A drone's rear motor sits far out from the body, and this part carries it. Distances run inward from the motor's axis.

- Body end: held between two plates 25 mm apart. Two upright metal bushes, 5 mm in diameter, pass through it at 374 and 410 mm and take the plates' screws. A nylon plug, 22.7 mm in diameter, is glued 58 mm deep into this end; it backs the wall, seats the bushes and lets the wires through.
- Motor end: a split housing clamps it in a 25 mm bore, from 64 mm to a shoulder at 28 mm. The housing alone must set the motor's distance, through a 4 mm dowel that enters from below at 42 mm.
- Three 3 mm motor wires run from end to end, protected.
- Load: 18.5 N upward at the motor's axis, and up to 0.4 N m of torque about that axis.
- Two per aircraft, 240 a year; a broken one is replaced in the workshop.

A round tube answers most of this: it fills the 25 mm between the plates, fits the housing's bore and hides the wires. I saw it from 25 × 1 mm phenolic tube, 391 mm long, and drill it in a jig.

The worst section is at the outer bush, where 18.5 N × 374 mm gives 6.9 N m. The 5.1 mm holes lie in the most stressed walls. With them deducted the section modulus is about 317 mm³ and the mean stress 22 MPa, against roughly 50 MPa lasting strength. At the holes' edges it peaks at up to three times the plain tube's 16 MPa, about 48 MPa. The glued plug takes a share, but the margin is thin: an arm must be loaded to full thrust over and over, and its holes checked for cracks, before the design is released. Phenolic is also flexible: the tip rises about 7 mm at full thrust, taking 8 GPa, so vibration must be tested.

The tube ends 29 mm from the motor's axis, 1 mm short of the shoulder. Sawing tolerance therefore cannot move the motor; the dowel's 4.05 mm hole, in the lower wall only, places it.

The part in CadQuery (millimetres):

```python
"""Rear arm. x = 0 is its body end; x runs outward to the motor, whose axis is at x = 420. z points up."""

import cadquery as cq

ARM_D, ARM_WALL = 25, 1
REAR_BOLT = 374
BOLT_PITCH = 36
POD_SHOULDER, TUBE_ROOM = 28, 1  # from the motor's axis; the tube ends short of it, so that the dowel alone places the pod
TUBE_END, TUBE_TAIL = POD_SHOULDER + TUBE_ROOM, 10  # from the motor's axis; past the inner bolt
BUSH_HOLE = 5.1
DOWEL_X = -42
DOWEL_HOLE = 4.05
BUSH_XS = (TUBE_TAIL, TUBE_TAIL + BOLT_PITCH)


def tube_length(bolt):
    return bolt + BOLT_PITCH + TUBE_TAIL - TUBE_END


def dowel_place(bolt):
    return tube_length(bolt) + TUBE_END + DOWEL_X


bolt = REAR_BOLT

bush_holes = (
    cq.Workplane("XY")
    .pushPoints([(x, 0) for x in BUSH_XS])
    .circle(BUSH_HOLE / 2)
    .extrude(ARM_D, both=True)
)
dowel_hole = (
    cq.Workplane("XY")
    .center(dowel_place(bolt), 0)
    .circle(DOWEL_HOLE / 2)
    .extrude(-ARM_D)
)

tube = (
    cq.Workplane("YZ")
    .circle(ARM_D / 2)
    .circle(ARM_D / 2 - ARM_WALL)
    .extrude(tube_length(bolt))
    .cut(bush_holes)
    .cut(dowel_hole)
)

result = tube
```
